This plate carries a forklift's power panel and passes 260 W from it into a flat, greased truck frame. 1,500 a year.

Positions are x, y in mm:
- Frame bolts M6: x 12.5, 178 and 343.5, at y 7 and y 255
- Bonding hole, 8 mm: (290, 10)
- M6 bolts from above, 3.3 kN each: (103.5, 100.5), (26.5, 221.5), (217.5, 100.5), (140.5, 221.5)
- M5 screws from above: (310.3, 12.1), (248.9, 69.4), (347.1, 51.6), (285.7, 108.9), (334, 108)
- M4 screws from above: (272.5, 123.5), (286.5, 123.5), (287.5, 239.5), (301.5, 239.5)
- Screws reach up to 5.1 mm below the top face. Nothing may stand out underneath.
- Parts stand on it or over it from x 6 to 355 and y 0 to 250.
- Two of them are live aluminium blocks, insulated from the plate by 0.5 mm silicone sheets that lie between x 6 and 238 and y 16.5 and 245.5.
- Room: 400 x 290, centred on the frame bolts
- Keep it light; a fitter lifts the whole panel.

The plate has to conduct heat straight down, hold threads and stay light. 6061-T6 aluminium does all three, and at 356 x 262 x 6 mm it weighs 1.5 kg.

The screws set the thickness. They reach 5.1 mm down, so 6 mm keeps their tips inside and lets every thread run right through, with no blind holes to tap.

The outline just covers the parts that stand on it and leaves 3.5 mm of metal outside the frame bolts' 7 mm holes. Corners are rounded to 2 mm.

The outline is laser-cut from sheet, which needs no tool. The holes are then drilled in a jig from the underside, and the threaded holes are tapped M6, M5 and M4. Last, holes and edges are deburred on both faces and the chips wiped off. A burr underneath would hold the plate off the frame and spoil the heat path; a burr or chip on top could pierce a silicone sheet and make the truck frame live.

CAD program (build123d, mm):

```python
"""Baseplate."""

from build123d import *

M4 = (4, 0.7, 3.3)
M5 = (5, 0.8, 4.2)
M6 = (6, 1, 5)
PLATE_L, PLATE_W, PLATE_T, PLATE_R = 356, 262, 6, 2
MOUNT_D, MOUNT_PITCH, MOUNT_EDGE = 7, 165.5, 7  # M6 bolts into the truck frame
MOUNT_AT = [(PLATE_L / 2 + k * MOUNT_PITCH, y) for y in (MOUNT_EDGE, PLATE_W - MOUNT_EDGE) for k in (-1, 0, 1)]
BOND_D, BOND_AT = 8, (290, 10)
BLOCK_W = 102
BLOCK_L = 206
BLOCK_GAP = 12
BLOCK_X = (14, 14 + BLOCK_W + BLOCK_GAP)
BLOCK_Y = (PLATE_W - BLOCK_L) / 2
BUSH_D = 25
BUSH_AT = [[(x + BLOCK_W - BUSH_D / 2, 100.5), (x + BUSH_D / 2, BLOCK_Y + BLOCK_L - BUSH_D / 2)] for x in BLOCK_X]
CAN_W = 44
CAN_PITCH = 49
CAN_AT = [(287, 157 + k * CAN_PITCH) for k in range(2)]
STRAP_T = 2
EAR_HOLE = 9.5
STRAP_FOOT_X = -7.5
STRAP_FOOT_PITCH = 14
STRAPS = [Location((*at, PLATE_T), 180 * k) for k, at in enumerate(CAN_AT)]
STRAP_HOLE_Y = -CAN_W / 2 - STRAP_T - EAR_HOLE
STRAP_FOOT = [(STRAP_FOOT_X + s * STRAP_FOOT_PITCH / 2, STRAP_HOLE_Y) for s in (-1, 1)]
STRAP_FIX_AT = [tuple((strap * Pos(*p)).position)[:2] for strap in STRAPS for p in STRAP_FOOT]
CORE, STACK, CORE_LIFT, CORE_AT, CORE_TURN = 108, 24, 1, (298, 60.5), -43  # EI 108 laminations
YOKE = CORE / 6
WINDOW_H = CORE / 2
CORE_H = WINDOW_H + 2 * YOKE
CORE_MID = PLATE_T + CORE_LIFT + CORE_H / 2
TRANSFORMER = Location(CORE_AT, CORE_TURN)
FRONT = TRANSFORMER * Location((0, -STACK / 2, CORE_MID), (90, 0, 0))
REAR = TRANSFORMER * Rot(Z=180) * Location((0, -STACK / 2, CORE_MID), (90, 0, 0))
FOOT_X = 42
FOOT_OUT = 15
FOOT_AT = [tuple((face * Pos(s * FOOT_X, 0, FOOT_OUT)).position)[:2] for face in (FRONT, REAR) for s in (-1, 1)]
CHOKE_AT = (334, 108)


def plate_threads():
    return [(M6, BUSH_AT[0] + BUSH_AT[1]), (M5, [*FOOT_AT, CHOKE_AT]), (M4, STRAP_FIX_AT)]


with BuildPart() as plate:
    with BuildSketch():
        with Locations((PLATE_L / 2, PLATE_W / 2)):
            RectangleRounded(PLATE_L, PLATE_W, PLATE_R)
    extrude(amount=PLATE_T)
    with Locations(*MOUNT_AT):
        Hole(MOUNT_D / 2)
    with Locations(BOND_AT):
        Hole(BOND_D / 2)
    for thread, points in plate_threads():
        with Locations(*points):
            Hole(thread[0] / 2)

result = plate.part
```
